Air has to get in and out of a drone's electronics bay, which begins at x = 235 mm and runs forward. The lower shell already has an opening low on its right flank; fill it with a panel that vents only that bay.

The opening runs from x 158 to 291 along its bottom at z -30, and from x 149 to 291 along its top at z -19, with 2 mm corners. The shell is 1.1 mm thick. Its section is constant here: 84 mm wide at z 0, curving down to a keel at z -35. A frame at x 232 to 235 is bonded to the panel's back and is cut away to 3.9 mm under the shell's outer surface. The panel goes in from inside and shows from outside. Quantity: 150 a year.

Only the part of the opening ahead of x 235 lies over the bay, so the holes go there: three upright slits, 2 x 6 mm, at x 276, 281 and 286. They give about 33 mm² in all. The rest must stay closed, and that limits the depth of the recess. At 2.8 mm it would run out through the panel's inner edge under the belly. That would leave a gap 0.2 mm high and some 130 mm long, which would also open behind the frame, and the lap below it would hang on by its ends only. So the recess is 2 mm deep; the floor is 1.8 mm thick and joins that lap over a width of 1.8 mm.

I sinter the panel in PA12 with its outer face up, then fill and paint it. It follows the flank's curve, and 150 a year need no mould. Behind the shell it is about 2.5 mm thick and laps the opening for the glue: at least 2 mm at the ends and the top, and some 4 mm where it wraps in under the belly. Inside the opening its face is sunk 2 mm under the outer surface, which leaves a floor of 1.8 mm. The back lies at 3.8 mm, so the frame meets it with 0.1 mm for glue.

The model, in CadQuery:

```python
"""Right vent."""

import cadquery as cq

BODY = (42, 0, -35)  # half width, z of the side edge, keel
BELLY = ((0.82, 0.7), (0.75, 1.25))  # control points of the belly, as parts of its half width and depth
SKIN = 1.1
GLUE_LINE = 0.18
BOND = SKIN + GLUE_LINE  # depth under the outer face of all that is bonded to the skin
VENT = [(158, -30), (291, -30), (291, -19), (149, -19)]
VENT_R = 2
VENT_RECESS, VENT_BACK = 2, 3.8  # a recess of 2.8 would run out through the inner edge, under the belly
VENT_FLANGE = (147, 294, 15, -16.5)  # from x, to x, outboard of y, below z
VENT_SLITS, VENT_SLIT = (276, 281, 286), (2, 6)  # x of each slit; width and height
FAR = 200  # reach of a cut that goes right through

start, end, inboard, top = VENT_FLANGE


def lower_hull(depth):
    """The fuselage below its side edges, at that depth under the outer face, along the vent."""
    w, z, keel = BODY
    down = z - keel - depth
    w -= 1.15 * depth
    belly = [(w, z), *((w * a, z - down * b) for a, b in BELLY)]
    belly += [(-y, h) for y, h in reversed(belly)]
    return cq.Workplane("YZ", origin=(start, 0, 0)).bezier(belly).close().extrude(end - start)


recess = (
    cq.Workplane("XZ")
    .polyline(VENT)
    .close()
    .extrude(FAR)
    .edges("|Y")
    .fillet(VENT_R)
    .cut(lower_hull(VENT_RECESS))
)

flange = (
    cq.Workplane("XY")
    .box(end - start, FAR, FAR, centered=False)
    .translate((start, -inboard - FAR, top - FAR))
)

slits = (
    cq.Workplane("XZ")
    .pushPoints([(x, (VENT[0][1] + VENT[2][1]) / 2) for x in VENT_SLITS])
    .slot2D(VENT_SLIT[1], VENT_SLIT[0], 90)
    .extrude(FAR)
)

result = (
    lower_hull(BOND)
    .cut(lower_hull(VENT_BACK))
    .intersect(flange)
    .cut(recess)
    .cut(slits)
)
```
